Inside a robot's foot, the fixed side of the turning joint's reducer needs a rigid seat. Heights count from the foot's underside: the foot offers a 320 mm bore, 24 mm deep, under a face at 135 mm and over a rough-cast neck of 314 mm, with sixteen M10 threads on a 346 mm circle, and the reducer's fixed face is 214 mm across at 76 mm, with twelve M12 threads on 170 mm. Above it the reducer's 250 mm body turns, with a 294 mm flange from 145 mm up to the turning column's underside at 167 mm; a cable tube with a 101 mm press seat, 20 mm long, stands in the middle. A lug of the column circles 188 mm from the axis and reaches down to 148 mm. An 8 mm dowel on the 346 mm circle, 34 degrees from the x axis, sets the seat's angle in the foot, and another, 85 mm along x, sets the reducer's. Two cable tie bars hang under the seat, each on two M6 screws 44 mm apart, with their middles at x -120, y 0 and at x -11, y -120. The joint peaks at 4,500 N m, with 11,000 N m of tilt, on 400 robots a year.

The reducer's fixed face lies 59 mm below the foot's top, so the seat becomes a pot that hangs in the bore. Its shape is nearly all round: I have it sand-cast in ductile iron and turned on both sides.

The floor is 20 mm thick, which is also the length of the cable tube's press seat. A recess 214 mm across and 4 mm deep centres the reducer. The lower wall is 14 mm thick and stands 15 mm off the turning body; above, the bore widens to 298 mm and clears the flange by 2 mm. Outside, the pot is turned to 308 mm below 113 mm, which leaves 3 mm all round in the foot's rough neck; 312 mm would leave only 1 mm, and a sand casting can be out by more than that. The wall thins to 9.5 mm at 113 mm, where the inside is already 289 mm across. The full tilt bends that ring of iron with only 17 MPa.

The rim is 372 mm across, 2 mm inside the path of the column's lug, and ends at 162 mm, 5 mm under the column. Sixteen notches bring the screw heads down to 13 mm of iron, so they stay clear of the column too. Tilting loads the worst rim screw with 4 × 11,000 / (16 × 0.346) = 7.9 kN.

CAD program (CadQuery, mm):

```python
"""Reducer pot."""

import math
import cadquery as cq

M6_PITCH = 1
M10_CLEAR = 11
M12_CLEAR, M12_SINK = 13.5, 20
LEAD_IN = 0.8
DRILL_POINT = 140
DOWEL_D = 8
DOWEL_L = 18


def polar(radius, angle, about=(0, 0)):
    return about[0] + radius * math.cos(math.radians(angle)), about[1] + radius * math.sin(math.radians(angle))


def ring(pcd, count, first=0, about=(0, 0)):
    return [polar(pcd / 2, first + 360 * k / count, about) for k in range(count)]


RV1_CARRIER, RV1_LENGTH = 214, 91
RV1_OUT_PCD, RV1_OUT_COUNT = 170, 12
RV1_DOWEL = 85
GUIDE1_SEAT = 101

BAR_PITCH = 44
DRUM_H = 135
DRUM_BORE = 320
POT_SPOTS = ring(346, 16, 0)
POT_DOWEL = ring(346, 1, 34)
COLUMN_Z = 167
POT_FLOOR = COLUMN_Z - RV1_LENGTH
POT_Z, POT_TOP, POT_NOTCH, POT_D = 56, 162, 148, 372
POT_R = (DRUM_BORE - 0.3) / 2
# Below its seat the outside keeps 3 mm off the foot's rough-cast neck
POT_PROFILE = [(GUIDE1_SEAT / 2 + LEAD_IN, POT_Z), (150, POT_Z), (154, POT_Z + 4), (154, DRUM_H - 22), (POT_R, DRUM_H - 18), (POT_R, DRUM_H), (POT_D / 2, DRUM_H),
               (POT_D / 2, POT_TOP - 3), (POT_D / 2 - 3, POT_TOP), (149, POT_TOP), (149, 122), (140, 104), (140, POT_FLOOR + 4),
               (RV1_CARRIER / 2 + LEAD_IN, POT_FLOOR + 4), (RV1_CARRIER / 2, POT_FLOOR + 4 - LEAD_IN), (RV1_CARRIER / 2, POT_FLOOR),
               (GUIDE1_SEAT / 2, POT_FLOOR), (GUIDE1_SEAT / 2, POT_Z + LEAD_IN)]


def drill_cutter(d, depth, wide=0, deep=0):
    """A blind hole going up from the origin, with its thread at the major diameter and the drill's point."""
    mouth = [(wide / 2, 0), (wide / 2, deep), (d / 2, deep)] if wide else [(d / 2, 0)]
    tip = depth + d / 2 / math.tan(math.radians(DRILL_POINT / 2))
    profile = [(0, 0), *mouth, (d / 2, depth), (0, tip)]
    return cq.Workplane("XZ").polyline(profile).close().revolve(360, (0, 0, 0), (0, 1, 0))


def cylinders(d, bottom, top, spots):
    return cq.Workplane("XY", origin=(0, 0, bottom)).pushPoints(spots).circle(d / 2).extrude(top - bottom)


pot = cq.Workplane("XZ").polyline(POT_PROFILE).close().revolve(360, (0, 0, 0), (0, 1, 0))

# screw notches, tooling holes and rim screws
pot = pot.cut(cylinders(34, POT_NOTCH, POT_TOP + 1, ring(358, 16, 0)))
pot = pot.cut(cylinders(6.6, DRUM_H - 1, POT_TOP + 1, ring(346, 4, 11.25)))
pot = pot.cut(cylinders(M10_CLEAR, DRUM_H - 0.5, POT_NOTCH, POT_SPOTS))

# carrier screws, sunk from below
carrier_spots = ring(RV1_OUT_PCD, RV1_OUT_COUNT, 180 / RV1_OUT_COUNT)
pot = pot.cut(cylinders(M12_CLEAR, POT_Z, POT_FLOOR + 0.5, carrier_spots))
pot = pot.cut(cylinders(M12_SINK, POT_Z, POT_Z + 5, carrier_spots))

# dowels
dowel_hole = drill_cutter(DOWEL_D, DOWEL_L / 2 + 1)
for x, y in POT_DOWEL:
    pot = pot.cut(dowel_hole.translate((x, y, DRUM_H)))
pot = pot.cut(dowel_hole.rotate((0, 0, 0), (1, 0, 0), 180).translate((RV1_DOWEL, 0, POT_FLOOR)))

# rear bar and side bar
bar_hole = drill_cutter(6 - M6_PITCH, 13 + 3 * M6_PITCH, 6, 13)
for x, y in ring(BAR_PITCH, 2, -90, (-120, 0)) + ring(BAR_PITCH, 2, 180, (-11, -120)):
    pot = pot.cut(bar_hole.translate((x, y, POT_Z)))

result = pot
```
